- The face of a toy robot: it shows a lit visor and closes the head round the neck.
- Datum: the ear axis where it crosses the head's middle, in the joint plane with the rear half; y up, z forward.
- Rear half: half width 15.2 at y −9.3, 16.1 at 0, 12.8 at 11 and 3.4 at 17. It brings a 2.3 mm tapping screw at y −6, reaching 5.8 mm past the joint, and a 2 mm peg, 3 mm long, at y 13.7. Round the screw it has a 4.5 mm socket, 0.8 mm deep. Beside crown and jaw its rim has a rebate for a tongue, 0.7 mm deep, from 0.9 mm inside the outline.
- Neck: a stem 13 wide and 11 deep, under a flange whose lower face is at y −11.
- Ears: 7 mm round bosses on the ear axis, from 12.5 to 16.4 mm out.
- Visor: a 1.1 mm curved sheet behind the face, from y −6.4 up.
- A helmet turns about the ear axis. Above that axis its inside clears 18.9 mm at the middle. It must come to rest on the face when closed.
- Indoor play; 200,000 a year.

This is a visible, curved half shell with holes for eyes and neck, so I mould it in white ABS. The wall is 1.4 mm, which leaves 0.95 mm under the step round the opening.

The face has to show the visor and still hide the two fixings on the centre line. A nose ridge stands in front of the screw post and a brow in front of the peg post, and the opening runs round both. A 0.45 mm deep step frames the opening.

The nose reaches about 19.5 mm forward, past the helmet's 18.9 mm inside, so the helmet's edge stops on it.

Both holes run on well past screw and peg, to core the nose and the brow. A screw hole that stopped at z 14 would leave 4.6 mm of solid plastic in front of it, on a 1.4 mm wall, which would sink in the middle of the face. A peg hole that stopped at z 6 would leave its post solid under the brow too. So the screw hole runs to z 17 and the peg hole to z 8.5, which leaves about 1.4 mm at the thinnest in front of the screw hole, and 1 mm between the peg hole and the brow's upper edge. Up to 3.5 mm stays beside the screw hole and about 3 mm in front of the peg hole, so I also give the nose and the brow's front a fine matt texture to hide what sink is left.

At the joint, a 4.3 mm spigot on the screw post enters the rear half by 0.8 mm and a 2.2 mm hole takes the peg, so the halves line up before the screw bites. The floor has a notch that closes round the neck stem under its flange. Round notches clear the ear bosses.

CAD program (FreeCAD, mm):

```python
"""Head front."""

import math

import FreeCAD as App
import Part
from FreeCAD import Vector

WALL = 1.4
DRAFT = 1.5  # of skins
CORE_DRAFT = 0.6  # of bosses, wells and ribs
SHUT_OFF = 3  # lean of a window's edges, beside which cavity and core shut on each other
FAR = 30  # reaches out of any half shell
LIP_W, LIP_H = 0.4, 0.6  # the stepped lip of every seam
SLIP = 0.1  # play of laid-in pieces
PLAY = 0.2
PEG_L = 3
PILOT_D = 1.9
BOSS_D = 4.6
SPIGOT = 0.8  # each screw boss enters the other half and locates it
LEAD_IN = 0.3
EAR_Z = 159.5
NECK_STEM = (6.5, 5.5, 145.8, 149)
HEAD = [(-12.7, -14.4, 14.4, 16.1, 13.6, 2.4), (-9.3, -15.2, 15.2, 16.6, 14.7, 2.4), (-5, -15.9, 15.9, 17, 15.8, 2.4), (0, -16.1, 16.1, 17, 16.3, 2.3),
        (6, -15.3, 15.3, 15.9, 15.4, 2.1), (11, -12.8, 12.8, 13.2, 12.8, 2), (15, -8.4, 8.4, 8.7, 8.4, 2), (17, -3.4, 3.4, 3.4, 3.4, 2)]
CHIN = [(-16, -9.2, 9.2, 7.8, 9.7, 2.3), (20, -41.5, 41.5, 55, 36, 2.3)]  # the cone under the jaw
CHEEK = Vector(14.6, -4, 7.3), Vector(0.89, -0.09, 0.45).normalize()  # point and normal
FACE_OPENING = [(6.3, -4.5), (10.2, -2.4), (11.7, 2.8), (11.2, 7.4), (8, 11.5), (4, 13.2)]
NOSE, NOSE_FACE = [(4.3, -9.3), (2.8, -2.4)], (Vector(0, -2.4, 19.5), Vector(0, -0.26, 1))
BROW = [(2.9, 11.1), (3.1, 15.4)]
HEAD_SCREW, HEAD_PEG, HEAD_PEG_D = (0, -6), (0, 13.7), 2
EAR_BOSS_D = 7
EAR_IN = 12.5
EAR_OUT = 16.4


def rod(x, y, z0, z1, d, draft=0.0):
    """A round along Z, d across at z0; it narrows toward z1 by the draft."""
    base, way, long = Vector(x, y, z0), Vector(0, 0, math.copysign(1, z1 - z0)), abs(z1 - z0)
    if not draft:
        return Part.makeCylinder(d / 2, long, base, way)
    return Part.makeCone(d / 2, d / 2 - long * math.tan(math.radians(draft)), long, base, way)


def cross_rod(x0, x1, y, d):
    """A round along X that lies in the parting face, with its seam at the bottom."""
    return Part.makeCylinder(d / 2, x1 - x0, Vector(x1, y, 0), Vector(-1, 0, 0))


def rect(x0, x1, y0, y1):
    (x0, x1), (y0, y1) = sorted((x0, x1)), sorted((y0, y1))
    return [(x0, y0), (x1, y0), (x1, y1), (x0, y1)]


def both(points):
    """An outline from its +X half."""
    return [*points, *[(-x, y) for x, y in reversed(points)]]


def outline(points, z=0.0, grow=0.0, radius=0.0):
    """A closed outline at z through the counterclockwise points, moved outward by grow, with round corners."""
    corners = [Vector(x, y, z) for x, y in points]
    ways = [(b - a).normalize() for a, b in zip(corners, corners[1:] + corners[:1])]
    turns = list(zip(ways[-1:] + ways[:-1], ways))
    moved = [p + Vector(a.y + b.y, -a.x - b.x, 0) * (grow / (1 + a.dot(b))) for p, (a, b) in zip(corners, turns)]
    if not radius:
        return Part.makePolygon([*moved, moved[0]])
    arcs = []
    for p, (a, b) in zip(moved, turns):
        cosine = a.dot(b)
        back = radius * math.sqrt((1 - cosine) / (1 + cosine))
        inward = (b - a).normalize() * (radius / math.sqrt((1 + cosine) / 2) - radius)
        arcs.append((p - a * back, p + inward, p + b * back))
    edges = []
    for arc, following in zip(arcs, arcs[1:] + arcs[:1]):
        edges += [Part.Arc(*arc).toShape(), Part.makeLine(arc[2], following[0])]
    return Part.Wire(edges)


def prism(points, z0, z1, draft=CORE_DRAFT, grow=0.0, radius=0.0):
    """An outline at z0 drawn to z1; it narrows on the way by the draft."""
    end = grow - abs(z1 - z0) * math.tan(math.radians(draft))
    return Part.makeLoft([outline(points, z0, grow, radius), outline(points, z1, end, radius)], True, True)


def window(points, head, foot=-1, grow=0.0):
    """An opening in a side wall. It has that outline at its head, and widens toward the parting."""
    return prism(points, head, foot, -SHUT_OFF, grow)


def below(point, normal):
    """The space under the plane through the point."""
    box = Part.makeBox(200, 200, 100, Vector(-100, -100, -100))
    box.Placement = App.Placement(point, App.Rotation(Vector(0, 0, 1), normal))
    return box


def pair(*solids):
    """Each solid and its mirror image across the middle."""
    return [*solids, *[s.mirror(Vector(0, 0, 0), Vector(1, 0, 0)) for s in solids]]


def sums(steps):
    """The running sums of the steps, from 0."""
    out = [0]
    for step in steps:
        out.append(out[-1] + step)
    return out


def place(run, s):
    """The index of the last value in the run that is not above s."""
    return sum(value <= s for value in run) - 1


def fair(rows, count):
    """Rows at even steps, on curves that pass through the given ones and never overshoot them."""
    steps = [max(math.dist(a[:2], b[:2]), math.dist(a[2:4], b[2:4]), abs(a[4] - b[4])) for a, b in zip(rows, rows[1:])]
    rates = [[(v - u) / h for u, v in zip(a, b)] for a, b, h in zip(rows, rows[1:], steps)]
    slopes = [rates[0], *([2 * p * q / (p + q) if p * q > 0 else 0 for p, q in zip(a, b)] for a, b in zip(rates, rates[1:])), rates[-1]]
    run, out = sums(steps), []
    for i in range(count):
        s = run[-1] * i / (count - 1)
        k = min(place(run, s), len(steps) - 1)
        t, h = (s - run[k]) / steps[k], steps[k]
        out.append([(1 + 2 * t) * (1 - t) ** 2 * a + t * (1 - t) ** 2 * h * p + t * t * (3 - 2 * t) * b + t * t * (t - 1) * h * q
                    for a, b, p, q in zip(rows[k], rows[k + 1], slopes[k], slopes[k + 1])])
    return out


def shrunk(rows, wall):
    """The rows of the surface that lies one wall further in (further out, if negative)."""
    out, sign = [], math.copysign(1, wall)
    for row in rows:
        a, b = complex(*row[:2]), complex(*row[2:4])
        u, moves, gaps = (b - a) / abs(b - a), [[], [], []], []
        for other in rows:
            p, q = (complex(*other[:2]) - a) / u, (complex(*other[2:4]) - b) / u
            gaps.append(abs(p.imag + q.imag) / 2)
            for move, (lead, gap) in zip(moves, ((p.real, p.imag), (-q.real, q.imag), (row[4] - other[4], gaps[-1]))):
                if abs(gap) < abs(wall):
                    move.append(sign * lead + math.sqrt(wall ** 2 - gap ** 2))
        da, db, dh = (sign * max(move) for move in moves)
        if min(gaps[0], gaps[-1]) > wall - 0.04 and min(abs(b - a) - da - db, 2 * (row[4] - dh)) > 2:
            a, b = a + u * da, b - u * db
            out.append([a.real, a.imag, b.real, b.imag, row[4] - dh, row[5]])
    return out


def even_spline(points, first, last):
    """A cubic spline that takes one unit of its parameter from point to point, with the given end derivatives."""
    n = len(points) - 1
    factors, slopes = [0.0], [first]
    for i in range(1, n):
        factors.append(1 / (4 - factors[-1]))
        slopes.append(((points[i + 1] - points[i - 1]) * 3 - slopes[-1]) * factors[-1])
    slopes.append(last)
    for i in range(n - 1, 0, -1):
        slopes[i] = slopes[i] - slopes[i + 1] * factors[i]
    inner = [points[i] * 2 - points[i + 1] + (slopes[i] * 2 + slopes[i + 1]) * (1 / 3) for i in range(1, n)]
    poles = [points[0], points[0] + first * (1 / 3), *inner, points[-1] - last * (1 / 3), points[-1]]
    curve = Part.BSplineCurve()
    curve.buildFromPolesMultsKnots(poles, [4] + [1] * (n - 1) + [4], [float(k) for k in range(n + 1)], False, 3)
    return curve.toShape()


def arch(row, lean, tilt, points=16):
    """One section of a skin. Its sides lean in, its plane tilts, and its feet run on below the parting."""
    a, b, high, full = Vector(row[0], row[1], 0), Vector(row[2], row[3], 0), row[4], row[5]
    across, half = (b - a).normalize(), (b - a).Length / 2
    up, lean = Vector(-across.y * tilt, across.x * tilt, 1), min(lean * high, 0.5 * half)
    turns = [k * math.pi / 200 for k in range(201)]
    rise = [abs(math.sin(t)) ** (2 / full) if 0 < k < 200 else 0 for k, t in enumerate(turns)]
    fine = [complex(half - (half - lean * r) * math.copysign(abs(math.cos(t)) ** (2 / full), math.cos(t)), high * r) for t, r in zip(turns, rise)]
    run = sums(abs(q - p) for p, q in zip(fine, fine[1:]))
    spots = [(place(run, run[-1] * k / points), run[-1] * k / points) for k in range(1, points)]
    foot = complex(-lean, -high) / abs(complex(lean, high)) * run[-1] / points
    flat = [foot, 0j, *(fine[i] + (fine[i + 1] - fine[i]) * (s - run[i]) / (run[i + 1] - run[i]) for i, s in spots), fine[-1], fine[-1] - foot.conjugate()]
    curve = [a + across * p.real + up * p.imag for p in flat]
    spline = even_spline(curve, curve[1] - curve[0], curve[-1] - curve[-2])
    return Part.Wire([spline, Part.makeLine(curve[-1], curve[0])])


def stations(rows, wall):
    """The rows that a skin is lofted through."""
    count = min(max(3 * len(rows), 4), 40) if len(rows) > 2 else 3
    return fair(shrunk(fair(rows, 300), wall) if wall else rows, count)


def skin(rows, wall=0.0):
    """A smooth half body over the parting face through rows (x, y, x, y, height, fullness); with a wall, the room inside it."""
    rows = stations(rows, wall)
    count, slope, sections = len(rows), math.tan(math.radians(DRAFT)), []
    for k, row in enumerate(rows):
        before, after = rows[max(k - 1, 0)], rows[min(k + 1, count - 1)]
        across = complex(row[2] - row[0], row[3] - row[1])
        runs = [complex(after[i] - before[i], after[i + 1] - before[i + 1]) / across for i in (0, 2)]
        steep = min(max(abs(r) / max(abs(r.imag), 1e-9) for r in runs), 3)
        sections.append(arch(row, slope * steep, slope * (1 - 2 * k / (count - 1))))
    body = Part.makeLoft(sections, True, False, False, 8)
    return body.cut(below(Vector(0, 0, -0.2 if wall else 0), Vector(0, 0, 1))).Solids[0]


def through(points):
    curve = Part.BSplineCurve()
    curve.interpolate(points)
    return curve.toShape()


def plan(rows, wall):
    """The outline of a skin's room in the parting face."""
    one, other = ([Vector(row[k], row[k + 1], 0) for row in stations(rows, wall)] for k in (0, 2))
    return Part.Face(Part.Wire([through(one), Part.makeLine(one[-1], other[-1]), through(other[::-1]), Part.makeLine(other[0], one[0])]))


def lip(room, runs):
    """The seam's tongue on the inner half of the wall, within the runs. room(d) is the room's outline, d further in."""
    z0, z1 = 0.15, -LIP_H
    band = room(-LIP_W - 0.05).cut(room(-0.05))
    return [face.translated(Vector(0, 0, z0)).extrude(Vector(0, 0, z1 - z0))
            for run in runs for face in band.common(Part.Face(outline(run))).Faces]


def level(rows):
    """Level rows as a skin takes them, for the first half."""
    return [(x0, y, x1, y, one, full) for y, x0, x1, one, other, full in rows]


def boss(x, y):
    return rod(x, y, -1, FAR, BOSS_D, -CORE_DRAFT)


def spigot(x, y):
    """A short round with a lead-in at its lower end."""
    body = rod(x, y, 0.5, -SPIGOT, BOSS_D - 0.1 - PLAY)
    return body.makeChamfer(LEAD_IN, [e for e in body.Edges if e.CenterOfMass.z < 0.01 - SPIGOT])


def pilot(x, y, depth, start=-1):
    return rod(x, y, start, depth, PILOT_D, CORE_DRAFT)


def peg_hole(x, y, d, depth):
    """For a peg that only lines the halves up; beyond it, the hole cores the boss."""
    return rod(x, y, -1, PEG_L + 0.5, d + PLAY, CORE_DRAFT).fuse(rod(x, y, PEG_L, depth, d - 0.4, CORE_DRAFT))


def skull(wall=0.0):
    """The head's dome, with a crease along the jaw and a flat on each cheek."""
    dome = skin(level(HEAD), wall).common(skin(level(CHIN), wall))
    point, normal = CHEEK
    for s in (1, -1):
        out = Vector(s * normal.x, normal.y, normal.z)
        dome = dome.cut(below(Vector(s * point.x, point.y, point.z) - out * wall, out * -1))
    return dome.Solids[0]


def neck_seat():
    """The head's floor closes round the neck's square stem, under its flange."""
    seat = window(rect(-NECK_STEM[0], NECK_STEM[0], NECK_STEM[2], NECK_STEM[3]), NECK_STEM[1] + SLIP, grow=SLIP / 4)
    return [seat.translated(Vector(0, -EAR_Z, 0))]


def face_prism(grow):
    """The visor's opening, which spares nose and brow."""
    opening = prism(both(FACE_OPENING), 1, FAR, -1, grow=grow - 0.2, radius=5.5)
    return opening.cut([prism(both(NOSE), 0, FAR + 1, 2, grow=0.5), prism(both(BROW), 0, FAR + 1)])


def head_front_openings():
    return [*neck_seat(), *ear_notches()]


def head_lip():
    runs = [rect(s * 3, s * 18, EAR_BOSS_D / 2 + 0.8, 18) for s in (1, -1)] + [rect(s * 12, s * 18, -9, -EAR_BOSS_D / 2 - 0.8) for s in (1, -1)]
    return lip(lambda more: plan(level(HEAD), WALL + more), runs)


def ear_notches():
    return pair(cross_rod(EAR_IN - 2, EAR_OUT + 1, 0, EAR_BOSS_D + 2 * SLIP))


peg_boss = rod(*HEAD_PEG, -1, FAR, BOSS_D - 0.4, -CORE_DRAFT).rotated(Vector(*HEAD_PEG, 0), Vector(0, 0, 1), 90)  # its seam lies in the wall
room = skull(WALL).cut([boss(*HEAD_SCREW), peg_boss])

shell = skull()
shell = shell.cut(face_prism(1.1).cut(skull(0.45)))  # the step that frames the visor
shell = shell.cut(face_prism(0))
shell = shell.fuse(prism(both(NOSE), 0.5, FAR, 2, grow=0.65).common(below(*NOSE_FACE)))  # with a fine matt texture
shell = shell.fuse(skin(level(HEAD), -0.9).common(prism(both(BROW), 0.5, FAR, grow=0.15)))  # its front is matt too
shell = shell.cut(room)
shell = shell.fuse([spigot(*HEAD_SCREW), *head_lip()])
shell = shell.cut([pilot(*HEAD_SCREW, 17), peg_hole(*HEAD_PEG, HEAD_PEG_D, 8.5)])  # so deep, they core nose and brow against sinks
shell = shell.cut(head_front_openings())

result = shell.removeSplitter()
Part.show(result)
```
